Four cable sockets need a fixed place low on the back of a positioner's steel stand, where the robot's leads plug in from below. Each socket has a 28 mm square flange with screws M3 on 22.6 mm centres and a 20 mm shell that points up toward its cables, which are 5 to 8 mm thick and come ready wired, so a harness must come away without being taken off its sockets. Across the wall, measured from the stand's centre line, the wall is flat from −112 mm, and a pin holder begins at +56 mm; plugging adds only hand force, the cell is dusty, and 60 are wanted a year.

A flat ledge does the job: 150 mm wide, 54 mm deep, laser-cut from 10 mm mild steel, the same thickness as the stand, and welded to it by its long inner edge.

The sockets stand in a row, 36 mm apart, which leaves 8 mm between flanges for fingers and tools. Their centres lie 32 mm from the wall, so the flanges keep 18 mm from it and stay clear of the weld.

Each 21 mm hole is open to the outer edge through a 12 mm slot. With its four screws out, a socket drops below the ledge and its cables slide out through the slot, one behind the other, so nothing is unwired. The M3 holes are tapped straight into the plate, and no nuts are needed. The two outer corners are rounded to 6 mm.

The part in build123d (millimetres):

```python
"""Connector panel. A ledge low on the rear wall, under the tilt motor, that holds the four sockets.

x runs along the wall from the ledge's middle, which lies at -36 from the stand's centre line, so the ledge spans -111 to +39 there.
y runs out from the wall, z up from the underside, where the flanges seat.
"""

from build123d import *

PLATE = 10
EDGE_R = 6
SOCKET_SCREW_PITCH = 22.6
SOCKET_HOLE_D = 21
SOCKET_PITCH, KEYHOLE_W = 36, 12
PANEL_W = 150
PANEL_REACH = 54
PANEL_SOCKET_Y = 32
DOWNWARD = (Align.CENTER, Align.CENTER, Align.MAX)


def square(pitch):
    return [(x * pitch / 2, y * pitch / 2) for x, y in ((1, 1), (-1, 1), (-1, -1), (1, -1))]


def outline(corners):
    """A flat outline from corners (x, y) or (x, y, radius)."""
    with BuildSketch() as sketch:
        Polygon(*[corner[:2] for corner in corners], align=None)
        for x, y, radius in (corner for corner in corners if len(corner) == 3):
            fillet(sketch.vertices().sort_by_distance((x, y, 0))[0], radius)
    return sketch.sketch


def bore(d, depth):
    """Cuts a round hole of that depth at each current location."""
    Cylinder(d / 2, depth, align=DOWNWARD, mode=Mode.SUBTRACT)


PANEL_SOCKETS = [(k * SOCKET_PITCH, PANEL_SOCKET_Y) for k in (0.5, 1.5, -1.5, -0.5)]     # power and signal of the tilt, then of the rotation
PANEL_CORNERS = [(-PANEL_W / 2, 0), (PANEL_W / 2, 0), (PANEL_W / 2, PANEL_REACH, EDGE_R), (-PANEL_W / 2, PANEL_REACH, EDGE_R)]


def panel_outline():
    """Each socket has a keyhole, so that its cables come out whole, with socket and plugs on them."""
    with BuildSketch() as sketch:
        add(outline(PANEL_CORNERS))
        with Locations(PANEL_SOCKETS):
            Circle(SOCKET_HOLE_D / 2, mode=Mode.SUBTRACT)
            Rectangle(KEYHOLE_W, PANEL_REACH, align=(Align.CENTER, Align.MIN), mode=Mode.SUBTRACT)
    return sketch.sketch


with BuildPart() as panel:
    extrude(panel_outline(), PLATE, dir=(0, 0, 1))
    with Locations([(x, y, PLATE) for x, y in PANEL_SOCKETS]):
        with Locations(square(SOCKET_SCREW_PITCH)):
            bore(3, PLATE)

result = panel.part
```
